- Two of these close the service opening in a robot's flat top, meeting at x 0 round a moving rod. 300 a year.
- Opening: x ±136, y −134 to 145, with driver notches at x ±80 that reach y −149.5.
- Fixed M4 threads at x ±30 and ±112, y −144 and 152.
- The rod is 5 mm thick in x, centred on x 0, and 14 mm wide. It sweeps from about y 14 to 63 as the tray tips, and rests at the high end.
- With its top end undone, the rod should stay near that resting position.
- No finger may get in beside the rod.
- Each must come off while the rod stays in place. Tray parts move 35 mm above the flat top.
- An aerial stands at x −151, y 3. It is 12.5 mm thick at the flat top and reaches 28 mm above it.

The rod stands in the opening for good, so the cover splits on its centre line and each half comes away sideways. On the aerial's side there are 142.25 mm between rod and aerial, 0.5 mm more than the lid needs. That half slides out 2.5 mm, clear of the rod, lifts a little over 28 mm and then goes out over the aerial. Its upper face is then just over 30 mm above the flat top, and the tray parts are at 35 mm. Both halves are the same flat blank, one turned over, so there is one part to cut and stock.

It is 2 mm aluminium 5052, laser cut and powder coated, 141.75 x 313 mm. That covers the opening by 6 mm at the end and the driver notches by 4.5 mm.

Together the halves leave a slot 9 mm wide, with 2 mm free on each side of the rod. On its own, that does not keep fingers out: some 40 mm of the slot lies open when the rod rests, and ISO 13857 asks for 80 mm between a slot of 8 to 10 mm and moving parts, because a finger reaches through. So the half away from the aerial carries a cover that travels with the rod: a plate of 2 mm acetal, 130 mm long in y, that lies on both lids from x −12 to 45. The rod stands in a notch at the middle of its length, 19 mm wide, open toward the aerial and ending at x 3.5. Two M4 screws with washers, in 6 mm sleeves 2.3 mm long, at x 35, y 4 and 74, hold the plate down and run in two slots in it, 44 x 6.5 mm and centred 35 mm to each side of the notch. Lock nuts under the lid hold the screws. The plate covers the slot over the whole sweep. The rod leans by 18 degrees or more, so it fills at least 15.4 mm of the notch and leaves at most 3.6 mm beside it. For that ISO 13857 asks for 2 mm, which is the plate's thickness. Both lids have the two screw holes, 4.5 mm wide, so they stay one blank. On the aerial's side they stay empty: ISO 13857 asks for 5 mm behind such a hole, and the rod is 30 mm away. The plate is a part of its own, to be drawn to these sizes, 150 a year, and the robot must not run without it. The half with the plate comes off first, and slides out 15 mm before it lifts. The slot runs from y 6 to 64.5. Its far end stops about 1.5 mm past the resting rod, so a loose rod leans there and stays near its place.

The four holes over the fixed threads are 5.5 mm for M4. That lets the assembler shift each lid until the slot is centred on the rod.

The part in CadQuery (millimetres):

```python
"""Lid."""

import cadquery as cq

CLEAR = {3: 3.2, 4: 4.5, 5: 5.5, 6: 6.6}
SHELL_T = 2
LID_X, LID_Y, LID_R, LID_GAP = 142, (-154, 159), 25, 0.5  # its two lids meet at the rod
LID_SCREWS = [(x, y) for x in (30, 112) for y in (-144, 152)]
COVER_SCREWS = [(35, 4), (35, 74)]  # they guide the plate that travels with the rod
ROD_SLOT_Y, ROD_SLOT_W = (6, 64.5), 9  # its far end holds the loose rod near its resting place

rod_slot = (
    cq.Workplane("XY", origin=(0, sum(ROD_SLOT_Y) / 2, 0))
    .box(ROD_SLOT_W, ROD_SLOT_Y[1] - ROD_SLOT_Y[0], SHELL_T, centered=(True, True, False))
    .edges("|Z")
    .fillet(2)
)

result = (
    cq.Workplane("XY", origin=(LID_GAP / 2, LID_Y[0], 0))
    .box(LID_X - LID_GAP / 2, LID_Y[1] - LID_Y[0], SHELL_T, centered=False)
    .edges("|Z and >X")
    .fillet(LID_R)
    .cut(rod_slot)
    .faces(">Z")
    .workplane(origin=(0, 0, SHELL_T))
    .pushPoints(LID_SCREWS)
    .hole(CLEAR[5])  # the lid's own are wide, to centre the slot on the rod
    .pushPoints(COVER_SCREWS)
    .hole(CLEAR[4])
)
```
